Each lift arm of a crawler sits on a hexagon at the end of the lift shaft and is pulled against the shaft's shoulder by an M8 screw, tightened to 12 N m. The arm's end is aluminium 6061-T6; the shaft is hardened steel. The shoulder leaves only 35 mm² round the hexagon, and the arm must not sink into it.

Design the piece that goes between them. From the shoulder outward, the arm's face stands at 2 mm. The hexagon is 11.95 mm across flats and passes through. The arm's flat face is 22.6 mm across, inside its bevel. The joint is wet with sewage and is taken apart for service. Two per crawler, 240 a year.

At 12 N m an M8 screw pulls with about 12 / (0.2 × 0.008) = 7,500 N. On 35 mm² that is some 215 MPa, over three quarters of 6061's yield, which leaves too little for knocks on the arm: it would sink in and work loose.

A ring of 22 mm outside diameter just stays on the arm's flat face and offers 253 mm², which brings the pressure down to 30 MPa. It has to be hard itself, or the narrow shoulder would dent it instead. Hard-rolled stainless 301 strip, 2 mm thick, is hard as bought, needs no heat treatment and doesn't rust.

The laser cuts the outline and the hexagonal hole in one go. The hole is 12.1 mm across flats, so the ring slides on by hand. It carries no torque, and this play does no harm.

The part in FreeCAD (millimetres):

```python
"""Shaft ring."""

import math

import FreeCAD as App
import Part
from FreeCAD import Vector

SHAFT_RING_D, SHAFT_RING_T, SHAFT_RING_PLAY = 22, 2, 0.1  # between the lift shaft's shoulder and each arm
LIFT_AF = 12


def polar(r, angle):
    return r * math.cos(math.radians(angle)), r * math.sin(math.radians(angle))


def hexagon(across):
    points = [Vector(*polar(across / math.sqrt(3), 60 * k), 0) for k in range(6)]
    return Part.Face(Part.makePolygon(points + points[:1]))


def make_shaft_ring():
    """Hard, like the shaft's narrow shoulder behind it; it spreads the shaft screw's pull over 250 mm2 of the arm's fitting"""
    ring = Part.makeCylinder(SHAFT_RING_D / 2, SHAFT_RING_T)
    return ring.cut(hexagon(LIFT_AF + SHAFT_RING_PLAY).extrude(Vector(0, 0, SHAFT_RING_T)))


result = make_shaft_ring()
Part.show(result)
```
